A servo drive 45 mm wide and 154 high needs its front, top, bottom and right front side enclosed. From its lower left front corner (x right, y back, z up), a heat sink faces it at x 30.5 for y 57 to 95 and x 22 for y 95 to 152, with M3 threads at y 79 and 127, z 6 and 148.

On the front, placed by their centres, are a 34 x 15.4 window (x 25, z 145.2), five 4.8 x 6.2 keys at 6.3 pitch (x 25.3, z 131.7), two blanked 9.6 x 13.4 network ports (x 15.9 and 28.9, z 111.5), a 10.8 x 38.5 signal plug (x 15, z 80.3), an encoder socket 6.2 high from x 5.6 to 23.1 (its mouth at x 16.5, z 54.7) and a 6.4 x 45 mains plug (x 17.2, z 26). USB and lamp surface on top at x 10.5, y 33.8 and x 12, y 22.8.

Boards enter from the left, their right faces at x 5.6 and 13.2; a display board stands at y 8 to 9.6. A lid meets the front at x 4.2. Inside are 310 V and warm parts; 20,000 yearly.

With 310 V inside, the case must insulate and resist fire, so it is moulded in PC-ABS V0 with 2 mm walls. Over the grooves for USB and lamp only about 0.75 mm is left, so the grade must be V0 at that thickness. The boards enter from the left, so the mould's core leaves that way too, with 0.55° of draft. Three slides form the openings in front, top and bottom.

Where the case meets the heat sink its edges lean 3°, so the tool halves shut on each other without rubbing, and a 0.2 mm gap is left. Four lugs, 2.5 mm thick, take the M3 screws.

Ledges support both large boards near the front, and guides hold the display board. A wall at z 50.35, 1.8 mm thick at its root on the right and 1.05 at the lid, runs back to y 18.8 and separates the mains plug from the encoder socket. The opening for this socket ends at x 23.6, 0.5 mm past the socket. If it ran to x 27, a hole of 3.9 x 6.4 mm would stay open beside the socket, too small for a finger but not for a loose wire. The keys' flanges stop at the drafted wall itself, 2.1 to 2.4 mm thick there. A flat land, 2.4 mm thick throughout, would spare the keys up to 0.3 mm of play, but it would have no draft, and some 32 mm of it would drag along the core. Top and bottom each have 34 vent slots, 1.6 mm wide, which pass air but not a finger.

The part in CadQuery (millimetres):

```python
"""Case."""

import math
import cadquery as cq

CLEAR = {3: 3.4, 4: 4.5, 5: 5.5}
DRIVE_W = 45
DRIVE_H = 154
DRIVE_D = 157
WALL, WALL_DRAFT, EDGE_R = 2, 0.55, 0.8
INSIDE_R = WALL / 2
CASE_GAP = 0.2
REAR_X = 22
MID_X = 30.5
MID_Y = 56.7
REAR_Y = 95
BACK_Y = 152
STEP_LEAN = math.tan(math.radians(3))  # the halves of the mould shut on each other along these steps
VENT_W, VENT_L, VENT_PITCH = 1.6, 7.5, 11.5
VENT_LEFT, VENT_RIGHT = (5, 8.2, 14.4, 17.6), (35.7, 38.9)
VENT_GROUPS = [(VENT_RIGHT, 24.5, 3), (VENT_LEFT, 71.5, 2), (VENT_LEFT, 98.5, 5)]  # columns, first row, rows
HATCH, TOP_SEAM, SEAM_X, SEAM_W = (14.4, 52.3, 12.4, 20), (6.2, 40.5, 45), 4.2, 1.4
USB_AT, LAMP_AT, PORT_W, PORT_L, PORT_TOP, LAMP_D = (10.5, 33.8), (12, 22.8), 4.6, 8.4, DRIVE_H - 1.1, 2.4
PORT_WAYS = [(*USB_AT, PORT_L + 0.4), (*LAMP_AT, LAMP_D + 1)]  # grooves inside the top, by which socket and lamp reach their ports
WINDOW_X = 25
WINDOW_Z = 145.2
WINDOW_W = 34
WINDOW_H = 15.4
WINDOW_T = 0.75
KEYS_X = 25.3
KEYS_Z = 131.7
KEYS_PITCH = 6.3
BUTTON_W = 4.8
BUTTON_H = 6.2
KEY_SEAT = 2.4  # the most that the drafted front measures behind the keys
JACK_X, JACK_Z, JACK_GAP, JACK_W, JACK_H, SLIT = 22.4, 111.5, 3.4, 9.6, 13.4, 0.8  # blanked network ports
SIGNAL_X = 15
SIGNAL_Z = 80.3
SIGNAL_ROWS = 11
SIGNAL_PITCH = 3.5
SIGNAL_W = 13.4
POWER_X = 17.2
POWER_Z = 26
POWER_POLES = 9
POWER_PITCH = 5
FEEDBACK_Z = 54.7
FEEDBACK_END = 23.6  # 0.5 past the encoder's socket, so that no wire gets in beside it
FEEDBACK_H = 6.4
PCB, CONTROL_X, SPACER, DISPLAY_Y = 1.6, 4, 6, 9.6
POWER_BOARD_X = CONTROL_X + PCB + SPACER
DISPLAY_BOARD = [(8, 122.2), (42.6, 122.2), (42.6, 151.4), (8, 151.4)]  # x, z
LUGS = [(x, y, z) for x, y in ((MID_X, 79), (REAR_X, 127)) for z in (6, DRIVE_H - 6)]
LUG_W, LUG_T = 16, 2.5
LEDGES, POWER_LEDGE_Y = (59.1, 102.5), 19.5
PARTITION_Z, PARTITION_END, ROOT_R = 50.35, 18.8, 0.8  # a wall between the mains header and the encoder's socket
SINK_INSIDE = [(0, BACK_Y + REAR_X * STEP_LEAN), (REAR_X, BACK_Y), (REAR_X, REAR_Y + (MID_X - REAR_X) * STEP_LEAN), (MID_X, REAR_Y),
               (MID_X, MID_Y + (DRIVE_W - MID_X) * STEP_LEAN), (DRIVE_W, MID_Y)]
KEY_XS = [KEYS_X + (k - 2) * KEYS_PITCH for k in range(5)]


def drafted(y, z, depth, height, start, end):
    """A block centred on y and z, drawn out from one x to another with draft."""
    plane = cq.Plane(origin=(start, y, z), xDir=(0, 1, 0), normal=(math.copysign(1, end - start), 0, 0))
    return cq.Workplane(plane).rect(depth, height).extrude(abs(end - start), taper=WALL_DRAFT)


CASE_PLAN = [(0, 0), (DRIVE_W, 0), *[(x, y - CASE_GAP) for x, y in SINK_INSIDE[::-1]]]


def case_room():
    """The inside of the case, open to the left and to the rear. The front ends at its seam with the side cover."""
    inside = DRIVE_H - 2 * WALL
    ways = [(y, PORT_TOP + 0.3 - WALL, width, 2 * WALL, x + PORT_W / 2 + 0.4) for x, y, width in PORT_WAYS]
    room = (
        drafted(WALL + DRIVE_D / 2, DRIVE_H / 2, DRIVE_D, inside, 0, DRIVE_W - WALL)
        .edges()
        .filter(lambda e: e.Center().x > WALL and e.Center().y < BACK_Y)
        .fillet(INSIDE_R)
    )
    for y, z, depth, height, reach in ((WALL / 2, DRIVE_H / 2, 3 * WALL, inside, SEAM_X + 0.1), *ways):
        room = room.union(drafted(y, z, depth, height, 0, reach))
    return room


def at_partition_root(edge):
    """Whether an edge lies where the partition meets the floor or the front."""
    c = edge.Center()
    return abs(c.z - PARTITION_Z) < 1 and c.x > 2 * SEAM_X and (c.x > DRIVE_W - WALL - INSIDE_R or c.y < WALL + 1)


floor = DRIVE_W - WALL + 0.5
case = (
    cq.Workplane("XY")
    .polyline(CASE_PLAN)
    .close()
    .extrude(DRIVE_H)
    .faces("<Y")
    .edges(">Z or >X")
    .fillet(EDGE_R)
    .cut(case_room())  # the drafted front that it leaves also stops the keys' flanges
)

y0, y1, low, high = DISPLAY_Y - PCB - 0.1, DISPLAY_Y + 0.1, DISPLAY_BOARD[0][1] - 0.1, DISPLAY_BOARD[2][1] + 0.1 - 0.1
guides = [(1, low - 1.7, y1 + 1.7, low), (y0 - 1.7, low - 1.7, y0, low + 1.7), (y1, low - 1.7, y1 + 1.7, low + 1.7),
          (y1, high - 1.4, y1 + 1.7, DRIVE_H - 1)]  # y, z of opposite corners
for ya, za, yb, zb in guides:  # the display board slides in between these
    case = case.union(drafted((ya + yb) / 2, (za + zb) / 2, yb - ya, zb - za, floor, 11.5))
for z in LEDGES:  # ledges under the control board
    case = case.union(drafted(4.5, z, 7, 1.8, floor, CONTROL_X + PCB))
# ledge under the power board
case = case.union(drafted(POWER_LEDGE_Y, 3.5, 1.7, 5, floor, POWER_BOARD_X + PCB))
case = case.union(drafted((1 + PARTITION_END) / 2, PARTITION_Z, PARTITION_END - 1, 1.8, floor, SEAM_X + 0.1))
case = case.edges().filter(at_partition_root).fillet(ROOT_R)

for x, y, z in LUGS:
    lug = (
        cq.Workplane("YZ", origin=(x, y, z + math.copysign(0.7, z - DRIVE_H / 2)))
        .rect(LUG_W, 9)
        .extrude(-LUG_T)
        .edges("|X")
        .fillet(1)
    )
    hole = cq.Workplane("YZ", origin=(x, y, z)).circle(CLEAR[3] / 2).extrude(-LUG_T)
    case = case.union(lug.cut(hole))

# openings in the front
for x, z, width, height, radius in (
    (WINDOW_X, WINDOW_Z, WINDOW_W - 4, WINDOW_H - 6, 0),
    *[(x, KEYS_Z, BUTTON_W + 0.4, BUTTON_H + 0.4, 1.2) for x in KEY_XS],
    (SIGNAL_X, SIGNAL_Z, SIGNAL_W - 1.6, SIGNAL_ROWS * SIGNAL_PITCH + 0.8, 0),
    (FEEDBACK_END / 2, FEEDBACK_Z, FEEDBACK_END, FEEDBACK_H, 0.5),  # open to the seam, so that the socket slides in flush with the front
    (POWER_X, POWER_Z, 7.4, POWER_POLES * POWER_PITCH + 1, 0),
):
    opening = cq.Workplane("XZ").center(x, z).rect(width, height).extrude(-KEY_SEAT - 0.1)
    if radius:
        opening = opening.edges("|Y").fillet(radius)
    case = case.cut(opening)

for side in (-1, 1):  # knock-outs of the network ports, each on three bridges
    body, latch = JACK_X + side * (JACK_GAP + JACK_W) / 2, JACK_X + side * (JACK_GAP / 2 + JACK_W - 0.5)
    slits = cq.Sketch()
    for less, mode in ((0, "a"), (2 * SLIT, "s")):
        for x, width, height in ((body, JACK_W, JACK_H), (latch, 5, 8)):
            slits = slits.push([(x, JACK_Z)]).rect(width - less, height - less, mode=mode)
    bridges = [(JACK_X + side * JACK_GAP / 2, JACK_Z), *[(latch + side * 2.5, JACK_Z + z) for z in (-2, 2)]]
    slits = slits.push(bridges).rect(3 * SLIT, 1.2, mode="s").reset()
    case = case.cut(cq.Workplane("XZ").placeSketch(slits).extrude(-KEY_SEAT - 0.1))

case = case.cut(cq.Workplane("XZ").center(WINDOW_X, WINDOW_Z).rect(WINDOW_W + 0.3, WINDOW_H + 0.3).extrude(-WINDOW_T))
# the seam lies in a groove down the front
case = case.cut(cq.Workplane("XY", origin=(SEAM_X, 0, 0)).box(SEAM_W, 0.6, 3 * DRIVE_H))
# a fine line beside hatch and ports
case = case.cut(cq.Workplane("XY", origin=(*TOP_SEAM[:2], DRIVE_H)).box(0.4, TOP_SEAM[2], 0.2))

vents = [(x, first + k * VENT_PITCH) for columns, first, rows in VENT_GROUPS for x in columns for k in range(rows)]
for level, depth in ((DRIVE_H, -2.5), (0, 2.5)):  # vents
    case = case.cut(cq.Workplane("XY", origin=(0, 0, level)).pushPoints(vents).rect(VENT_W, VENT_L).extrude(depth))

x, y, width, length = HATCH
top = (0, 0, DRIVE_H)
hatch_sides = [(x - (width - VENT_W) / 2, y), (x + (width - VENT_W) / 2, y)]
hatch_ends = [(x, y - (length - 1) / 2), (x, y + (length - 1) / 2)]
case = (
    case.cut(cq.Workplane("XY", origin=top).pushPoints(hatch_sides).rect(VENT_W, length).extrude(-2.5))
    .cut(cq.Workplane("XY", origin=top).pushPoints([USB_AT, LAMP_AT]).rect(PORT_W, PORT_L).extrude(-2.5))
    .cut(cq.Workplane("XY", origin=top).pushPoints(hatch_ends).box(width, 1, 1.6))
)

result = case
```
